Please design the return wheel for a belt axis on a small outdoor robot. An AT3 belt, 10 mm wide with teeth 1.1 mm high and a 0.8 mm back, wraps half round it, teeth inward. The drive pulley measures 34 mm over its teeth, and both belt runs must stay parallel. Each run is tensioned to 110 N and reaches about 155 N at the drive's peak, at up to 400 mm/s.

The wheel turns on two 686 bearings (6 x 13 x 5 mm), side by side about the belt's centre plane, on a standing axle. Shims 8 mm in diameter touch the inner rings, which are 8.2 mm across. The fork round the wheel has a 14 mm gap and closes 22 mm behind the axle. The wheel must keep the belt from wandering. Quantity: 30 a year.

Two runs of up to 155 N load the wheel with 310 N in a fixed direction while it rotates. The outer rings therefore need the tight fit. Their seat is bored to 12.99 mm, toleranced to N7.

The belt's teeth ride on a smooth rim. At 34 − 2 x 1.1 = 31.8 mm diameter, the belt sits level with the drive pulley and the runs stay parallel.

The rim is 11 mm wide, half a millimetre more than the belt on each side. Flanges of 37 mm stand 0.7 mm above the belt's back. The overall width of 13 mm leaves 0.5 mm to each fork cheek.

A lip with an 11 mm bore stops the bearings at one end and clears the inner ring and shim. The other end is open, with a 0.5 mm lead-in.

It is turned from 6061-T6 bar. Rim and seat are cut in one chucking, so they run true to each other.

The model, in CadQuery:

```python
"""Idler."""

import cadquery as cq

BELT_TOOTH = 1.1
PULLEY_D = 34
PULLEY_FACE = 11
FLANGE = 1
IDLER_D, IDLER_FLANGE_D, IDLER_LIP, IDLER_LIP_D = PULLEY_D - 2 * BELT_TOOTH, 37, 1.5, 11
IDLER_WIDTH = PULLEY_FACE + 2 * FLANGE
BEARING_D = 13
IDLER_BORE = BEARING_D - 0.01


def turned(points):
    """A body of revolution about z from (radius, z) points."""
    return cq.Workplane("XZ").polyline(points).close().revolve(360, (0, 0), (0, 1))


def make_idler():
    half, face, seat = IDLER_WIDTH / 2, PULLEY_FACE / 2, IDLER_LIP - IDLER_WIDTH / 2
    return turned([
        (IDLER_LIP_D / 2, -half),
        (IDLER_FLANGE_D / 2, -half),
        (IDLER_FLANGE_D / 2, -face),
        (IDLER_D / 2, -face),
        (IDLER_D / 2, face),
        (IDLER_FLANGE_D / 2, face),
        (IDLER_FLANGE_D / 2, half),
        (IDLER_BORE / 2 + 0.5, half),
        (IDLER_BORE / 2, half - 0.5),
        (IDLER_BORE / 2, seat),
        (IDLER_LIP_D / 2, seat),
    ])


result = make_idler()
```
